Please design the support that keeps a field coil's two end turns from flying outward. There is one per pole on a four-pole generator rotor, so 1,200 a year.

Radii are from the rotor's axis, lengths from either end face of the 400 mm laminated core. The end turns lie 11 to 49 mm beyond the core, and their insulation ends at radius 138 mm. The pole is 108 mm wide up to that radius, where its wider shoe begins. The core's laminations can be punched to suit, but the pole's magnetic field must still cross the shoe. The inner damper-bar holes, 19 mm off the pole's centre line, start 161.8 mm above the axis.

A 10 mm aluminium plate covers each end of the core and must not carry this load. It is opened for the support with 0.3 mm of clearance all round, against 0.1 mm in the core.

At 125% speed, 2,250 rpm, each end turn pulls with 2.5 kg × 0.107 m × (236 rad/s)² = 15 kN.

One straight bar through the pole can hold both end turns: their bending moments balance, and the shoe takes the outward pull. It lies at radius 138 mm, directly on the coil's insulation, and is 498 mm long, so it ends flush with the coil.

Each end is a cantilever from the core's face. The coil bears on it 30 mm out on average, and the bar's own 49 mm overhang adds 2.8 kN at 24.5 mm. That makes 15 × 30 + 2.8 × 24.5 = 519 N m. A section of 60 × 15 mm then sees 519,000 / (60 × 15² / 6) = 230 MPa. S235 would be at its yield, so I use C45, at about 340 MPa. A 12 mm bar would reach about 350 MPa.

Steel also carries the pole's field across the opening, which a non-magnetic bar would obstruct. At 15 mm thick, the bar leaves almost 9 mm of core below the inner damper holes. Bright-drawn flat bar fits the core's opening and only needs sawing to length; hot-rolled bar can be 0.5 mm too thick.

The model, in CadQuery:

```python
"""Coil support.

The origin is on the rotor's axis, midway between the core's end faces.
Z points outward through the pole, and Y runs along the shaft.
CORE_Z is the core's place in the generator; it drops out of the bar's length.
"""

import cadquery as cq

CORE_Z = 310
CORE_LENGTH = 400
CORE_END = CORE_Z + CORE_LENGTH
SHOE_UNDER = 138
POLE_WRAP = 1
COIL_BUILD = 38
DAMPER_PLATE_T = 10
COIL_END = CORE_END + DAMPER_PLATE_T + POLE_WRAP + COIL_BUILD
COIL_SUPPORT = (60, 15)

width, depth = COIL_SUPPORT
length = CORE_LENGTH + 2 * (COIL_END - CORE_END)

result = (
    cq.Workplane("XY")
    .workplane(offset=SHOE_UNDER)
    .rect(width, length)
    .extrude(depth)
)
```
